Shoulders, elbows and neck of a robot share one hinge: a servo inside a plastic ball. This part grips the servo from both sides and carries the next limb outside. Datum: the hinge axis, at the middle of the servo.
- One side: the servo's horn, face 25 mm out, four M2.5 threads on a 20 mm circle, centring recess of 8 mm.
- Other side: the case ends 22 mm out. An 8 x 16 x 5 mm bearing runs on a pin there.
- The servo's near end lies 13.75 mm from the axis, with corners that reach 22 mm, and its tail 44.75 mm; the case is 33.5 mm wide. The limb comes no closer to the tail than 65 degrees, at the bent elbow.
- At shoulders and elbows the ball is 45.8 mm in radius inside and 48 outside, and the only way out is a 5 mm slot, square to the axis.
- The limb: four M3 on 20 x 34 mm (34 along the axis), seat 58 mm from the axis.
- Load: 40 N along the axis, 474 mm out.
- 300 a year.

The slot decides everything. The stem through it is 4 mm thick and 30 mm wide. The side load bends it the weak way, with 40 × 0.436 = 17.4 N m, or 218 MPa. Aluminium 7075-T6 has about 500 MPa to yield; 6061 would be near its limit.

Two cheeks reach round the servo: 5 mm at the horn, 6 mm at the bearing, which sits in a 5 mm deep seat against a 1 mm lip. The bridge between them starts 28 mm from the axis, clear of the servo's near end; at 65 degrees to the tail it still passes the case's side by about 1 mm. Its outer corners would reach 47 mm and hit the ball, so they are rounded to 7 mm, which brings them to about 44.

The shape is milled from solid. Inside corners of 5.5 mm let a 10 mm cutter through, and ease the stress at both ends of the stem. Holes of 6.5 mm in the bridge let the foot's M3 screws and their driver pass.

CAD program (CadQuery, mm):

```python
"""Yoke."""

import cadquery as cq

CLEAR = {2: 2.4, 2.5: 2.9, 3: 3.4, 4: 4.5, 5: 5.5, 6: 6.6}
BEARING = {"6804": (20, 32, 7), "6805": (25, 37, 7), "688": (8, 16, 5), "686": (6, 13, 5)}
SEAT = {"6804": 31.988, "6805": 36.988, "688": 15.99, "686": 12.99}  # M7: the outer rings are pressed in
SERVO = {  # case: width, length, height, axis from the head; screw holes along and across; horn: diameter, height, bolt circle; thread
    "large": dict(w=33.5, l=58.5, h=44, head=13.75, along=(-10.5, 41.5), across=13.5, horn=26, rise=3, pcd=20, m=2.5),
    "medium": dict(w=28.5, l=46.5, h=34, head=11.25, along=(-8, 32), across=11, horn=20.5, rise=2, pcd=15, m=2.5),
    "small": dict(w=20, l=34, h=23, head=9.5, along=(-7, 22), across=8, horn=16, rise=3, pcd=11, m=2),
}
LARGE = SERVO["large"]
SERVO_HALF = LARGE["h"] / 2
YOKE_W, YOKE_HALF, YOKE_BRIDGE, YOKE_STEM, YOKE_FOOT, YOKE_R = 30, 30, (28, 33), 4, (53, 58), 5.5
HORN_Y, IDLER_Y = SERVO_HALF + LARGE["rise"], SERVO_HALF + 2  # inner faces of the yoke's cheeks
FOOT_L, FOOT_HOLES, ACCESS_D, IDLER_BORE = 42, (20, 34), 6.5, 14
PILOT_D = 8


def yoke_outline():
    """In the plane of the hinge's axis (x) and the stem (-y)."""
    (inner, outer), (top, foot), tip, stem = YOKE_BRIDGE, YOKE_FOOT, YOKE_W / 2, YOKE_STEM / 2
    side = [(YOKE_HALF, tip), (YOKE_HALF, -outer), (stem, -outer), (stem, -top), (FOOT_L / 2, -top), (FOOT_L / 2, -foot)]
    return [(-HORN_Y, tip), (-HORN_Y, -inner), (IDLER_Y, -inner), (IDLER_Y, tip), *side, *[(-x, y) for x, y in side[::-1]]]


def inner_corner(edge):
    c = edge.Center()
    return abs(c.z + YOKE_BRIDGE[0]) < 0.1 or abs(abs(c.y) - YOKE_STEM / 2) < 0.1


def outer_corner(edge):
    c = edge.Center()
    return abs(c.z + YOKE_BRIDGE[1]) < 0.1 and abs(abs(c.y) - YOKE_HALF) < 0.1


seat, deep = SEAT["688"], BEARING["688"][2]

yoke = (
    cq.Workplane("YZ")
    .polyline(yoke_outline())
    .close()
    .extrude(YOKE_W / 2, both=True)
    .edges("|X")
    .filter(inner_corner)
    .fillet(YOKE_R)
    .edges("|X")
    .filter(outer_corner)
    .fillet(7)
)

front = (
    cq.Workplane("XZ")
    .circle(YOKE_W / 2)
    .extrude(YOKE_HALF, both=True)
    .union(
        cq.Workplane("XZ")
        .center(0, -YOKE_FOOT[1] / 2)
        .rect(YOKE_W, YOKE_FOOT[1])
        .extrude(YOKE_HALF, both=True)
    )
)
yoke = yoke.intersect(front)

idler = cq.Workplane("XZ", origin=(0, YOKE_HALF, 0))
yoke = (
    yoke.cut(idler.circle(seat / 2).extrude(deep))
    .faces(">Y")
    .edges(cq.selectors.RadiusNthSelector(0))
    .chamfer(0.3)
    .cut(idler.circle(IDLER_BORE / 2).extrude(YOKE_HALF))
)

horn = cq.Workplane("XZ")
yoke = yoke.cut(horn.circle(PILOT_D / 2).extrude(YOKE_HALF)).cut(
    horn.polarArray(LARGE["pcd"] / 2, 45, 360, 4).circle(CLEAR[2.5] / 2).extrude(YOKE_HALF)
)

# the foot's screws and their driver pass here
access = cq.Workplane("XY", origin=(0, 0, -20)).rarray(*FOOT_HOLES, 2, 2).circle(ACCESS_D / 2).extrude(-20)
screws = cq.Workplane("XY", origin=(0, 0, -YOKE_FOOT[0])).rarray(*FOOT_HOLES, 2, 2).circle(CLEAR[3] / 2).extrude(-10)

result = yoke.cut(access).cut(screws)
```
